The connector panel at the back of our robot has a spare round opening, 26 mm across, for a socket that some customers add later. Until then it has to be closed. Design the piece that closes it.

The panel is painted steel, 5 thick. Around the opening it has four M4 threads, at ±18 mm across and ±15 mm up from the middle. The piece sits on the outside, and a fitter must be able to take it off without opening the panel. It carries no load beyond a knock from a broom or a boot. The room is damp, at 2 to 8 °C, and the floor is washed. The piece is handled bare, so no sharp edges. 800 a year.

Nothing loads this piece, so a flat plate of S235 does the job. It is laser-cut with its holes in one pass, tumbled to take off the sharp edges, and painted against the damp.

At 48 x 42 mm it covers the 26 opening by 8 or more all round, and leaves 6 from each screw's middle to the edges. A thickness of 2 stays flat between the screws and stands a knock. The four holes are 4.5, plain clearance for M4, at the panel's ±18 and ±15. The corners are rounded to 3.

CAD program (CadQuery, mm):

```python
"""Blanking plate."""

import cadquery as cq

CLEAR = {3: 3.4, 4: 4.5, 5: 5.5, 6: 6.6, 8: 9, 10: 11, 12: 13.5, 16: 17.5, 20: 22}

BLANK_T = 2
BLANK_SCREWS = [(18 * i, 15 * j) for i in (-1, 1) for j in (-1, 1)]


def plate(length, width, t, r=3):
    return cq.Workplane("XY").rect(length, width).extrude(t).edges("|Z").fillet(r)


result = (
    plate(48, 42, BLANK_T)
    .cut(cq.Workplane("XY").pushPoints(BLANK_SCREWS).circle(CLEAR[4] / 2).extrude(BLANK_T))
)
```
